A drone's radio receiver has a 1.4 mm coaxial aerial whose last 31 mm is bare. It must stand in the nose, inside the plastic cover. Positions are from the top edge of the body plate's front end, at a point 39 mm to one side of the craft's middle: x forward, y towards the middle, z up.

- Bare tip: level, across the craft and centred on its middle; straight, and at least 25 mm ahead of the plate.
- No metal or carbon may be near the tip.
- Plate: 2 mm thick, with one 2.7 mm hole at x = -6, y = 0.
- A 5 mm post stands at x = -6, y = 11. An electronics case fills the plate's end from y = 17 on.
- Cover: its inside is 37 mm ahead at the craft's middle, and 32 mm at 15 mm to either side.
- The lead comes along the plate's top, on the outer side, and bends to no less than 5 mm radius.
- 1,000 a year, in strong vibration.

Nylon without filler lets radio through, and at 1,000 a year printing from PA12 powder avoids a mould for a part with crossing bores.

The tip lies 30 mm ahead of the plate and 4 mm above it, between the 25 mm needed and the cover. A sleeve 16 mm long, 4.4 mm outside with a 2 mm bore, holds the middle of the tip; the rest is stiff enough to stay straight. The aerial has at least 0.6 mm of play in the bores of sleeve and eye, and would slide and chafe there in vibration, so a drop of neutral silicone in each fixes it once the tip is centred.

The electronics case blocks the direct way, so a flat arm, 4 mm thick, runs diagonally from the foot to the craft's middle. It is widest at its root, where it bends most.

The foot is 10 x 8 mm and 3 mm thick, with a 3.2 mm hole. One screw alone would let it swing, so a lip 20 mm wide bears against the plate's end. A small eye on the outer side of the lip, 4 mm up, keeps the lead off the plate's cut edge.

The model, in CadQuery:

```python
"""Nose aerial holder. A flat arm from beside the 5 mm post to the craft's middle."""

import cadquery as cq

PLATE_T = 2
PLATE_CORNER = 3
NOSE_AERIAL, NOSE_SLEEVE = (30, 4), 16  # out and up to the tip, which lies across the craft; length of its sleeve
NOSE_HOLDER_Y = -39
HOLDER_FOOT, HOLDER_LIP, HOLDER_SCREW, HOLDER_HOLE = (10, 8, 3), (3, 20), 6, 3.2
HOLDER_ARM, HOLDER_EYE, GUIDE_D, GUIDE_BORE = 4, (6, 4), 4.4, 2  # the eye's middle lies so far out from the foot's middle, and so far above the plate's top


def holder_foot(side):
    """Lies on the upper plate; a lip against the plate's end keeps it from turning, and carries an eye for the lead.

    The origin is on the plate's top edge, and +x points away from the plate. Side 1 puts the eye at -y and above the plate; -1 would put it at +y and below.
    """
    eye_y, eye_z = -side * HOLDER_EYE[0], side * HOLDER_EYE[1]
    foot = (
        cq.Workplane("XY", origin=(-HOLDER_FOOT[0], 0, 0))
        .box(*HOLDER_FOOT, centered=(False, True, False))
        .edges("|Z and <X")
        .fillet(PLATE_CORNER)
        .faces(">Z")
        .workplane(origin=(-HOLDER_SCREW, 0, HOLDER_FOOT[2]))
        .hole(HOLDER_HOLE)
    )
    lip = (
        cq.Workplane("YZ")
        .center(0, (HOLDER_FOOT[2] - PLATE_T) / 2)
        .rect(HOLDER_LIP[1], HOLDER_FOOT[2] + PLATE_T)
        .extrude(HOLDER_LIP[0])
    )
    neck = cq.Workplane("YZ").center(eye_y, eye_z / 2).rect(GUIDE_D, HOLDER_EYE[1]).extrude(HOLDER_LIP[0])
    eye = cq.Workplane("YZ").center(eye_y, eye_z).circle(GUIDE_D / 2).extrude(HOLDER_LIP[0])
    bore = cq.Workplane("YZ").center(eye_y, eye_z).circle(GUIDE_BORE / 2).extrude(HOLDER_LIP[0])
    return foot.union(lip).union(neck).union(eye).cut(bore)


def aerial_sleeve(body, place, length):
    """The tube that keeps an aerial's tip straight, along the z of this place."""
    tube = cq.Workplane(place).circle(GUIDE_D / 2).extrude(length)
    bore = cq.Workplane(place).circle(GUIDE_BORE / 2).extrude(length)
    return body.union(tube).cut(bore)


NOSE_TIP = (NOSE_AERIAL[0], -NOSE_HOLDER_Y, NOSE_AERIAL[1])  # the tip's middle

root, half, (out, middle, up) = HOLDER_LIP[0], HOLDER_FOOT[1] / 2, NOSE_TIP
arm = (
    cq.Workplane("XY")
    .polyline([(0, -half), (root, -half), (out, middle - half), (out, middle + half), (0, 2 * half)])
    .close()
    .extrude(HOLDER_ARM)
)
sleeve_place = cq.Plane(origin=(out, middle - NOSE_SLEEVE / 2, up), xDir=(1, 0, 0), normal=(0, 1, 0))
holder = aerial_sleeve(holder_foot(1).union(arm), sleeve_place, NOSE_SLEEVE)

result = holder
```
